When a two-wheeled robot leans back, it lands on a roller behind its axle. Two of these parts, one on each side, carry that roller.

Requirements, in mm behind and below the wheel axis:
- Roller axis 170 behind, 208 below. The roller is 50 across and 38 wide; its axle is 40 long and takes an M5 screw in each end.
- All holes in the two supports lie 25 to each side of the robot's middle plane.
- Front support: the underside of a tray, 144 below, with 4.5 holes at 50 and 70 behind.
- Rear support: a 20 square rail, 173 to 193 behind, underside 40 below, with a vertical 4.5 hole at 183.
- Worst load: 500 N upward on the roller, shared by the two parts.
- The roller must touch the floor first.
- A lever swings midway between the two parts, behind the rail. Cover its side from 195 to 210 behind, between 25 and 55 below.
- It may scrape on sills. 40 a year.

250 N comes up almost under the rear rail, so the shape is a leg up to the rail with a broad arm forward to the tray. The leg carries the load and the arm holds it fore and aft.

Acetal suits a part that may scrape: it slides, doesn't mark floors and takes threads. A profile laser-cut from 10 mm plate needs no tooling.

The leg is about 16 mm wide. Compression gives 250 / 160 = 1.6 MPa, and the load's offset of about 10 mm adds some 6 MPa, low for acetal. Round the roller's axis the outline has a 13 mm radius, well inside the roller's 25, so the roller lands first.

M4 threads are tapped straight into the edges: two 14 mm deep under the tray and one 17 mm deep under the rail. The axle's screw passes through a 5.5 mm hole. Behind the rail a wing rises to 22 mm below the axis and reaches 212 mm back, which covers the lever's side.

The part in build123d (millimetres):

```python
"""Skid, drawn flat: from the wheel axis x runs to the rear and y up, so sizes named Y lie along x and those named Z along y; z = 0 is the middle of the plate's thickness."""

from math import radians, tan
from build123d import *

RAIL = 20
FRAME_TOP = -20
FRAME_BOTTOM = FRAME_TOP - RAIL
REAR_Y = 193
REAR_RAIL_Y = REAR_Y - RAIL / 2
TRAY_Z = -144
SKID_T = 10
SKID_BOLT_Y = (50, 70)
SKID_R = 6
TAIL_Y = 170
TAIL_Z = -208
TAIL_EYE_R = 13
SKID_OUTLINE = [(80, TRAY_Z), (40, TRAY_Z), (40, -160), (182, -228), (189, -88), (212, -60), (212, -22), (REAR_Y + 1, -22), (REAR_Y + 1, FRAME_BOTTOM), (175, FRAME_BOTTOM), (168, -186)]
Y = Vector(0, 1, 0)
Z = Vector(0, 0, 1)
TAP_DRILL = {2: 1.6, 2.5: 2.05, 3: 2.5, 4: 3.3, 5: 4.2, 6: 5, 10: 9}
THREAD_PITCH = {2: 0.4, 2.5: 0.45, 3: 0.5, 4: 0.7, 5: 0.8, 6: 1, 10: 1}
CLEAR = {2: 2.4, 2.5: 2.9, 3: 3.4, 4: 4.5, 5: 5.5, 6: 6.6}


def hole(at, along, d, through):
    """A plain hole through so much material."""
    return {"at": Vector(at), "along": Vector(along), "d": d, "through": through}


def tapped(at, along, m, deep=None, through=None):
    """A metric thread: blind and so deep, or through so much material."""
    return {"at": Vector(at), "along": Vector(along), "d": TAP_DRILL[m], "tap": m, **({"through": through} if through else {"deep": deep, "drilled": deep + 3 * THREAD_PITCH[m]})}


def drill(holes):
    """Cuts a table of holes into the part that is being built."""
    tools = []
    for h in holes:
        start = Plane(origin=h["at"] - h["along"], z_dir=h["along"])
        tools.append(Solid.make_cylinder(h.get("tap", h["d"]) / 2, h["through"] + 2 if "through" in h else h["deep"] + 1, start))
        if "drilled" in h:
            r = h["d"] / 2
            tools += [Solid.make_cylinder(r, h["drilled"] + 1, start), Solid.make_cone(r, 0, r / tan(radians(59)), start.offset(h["drilled"] + 1))]
    add(tools, mode=Mode.SUBTRACT)


SKID_HOLES = ([tapped((y, TRAY_Z, 0), -Y, 4, 14) for y in SKID_BOLT_Y] + [tapped((REAR_RAIL_Y, FRAME_BOTTOM, 0), -Y, 4, 17)]
              + [hole((TAIL_Y, TAIL_Z, -SKID_T / 2), Z, CLEAR[5], SKID_T)])

with BuildPart() as part:
    with BuildSketch() as outline:
        Polygon(*SKID_OUTLINE, align=None)
        fillet(outline.vertices().sort_by(Axis.Y)[0], TAIL_EYE_R)
        fillet([v for v in outline.vertices() if (round(v.X), round(v.Y)) in (SKID_OUTLINE[k] for k in (2, 4, 5, 6, 10))], SKID_R)
    extrude(amount=SKID_T / 2, both=True)
    drill(SKID_HOLES)

result = part.part
```
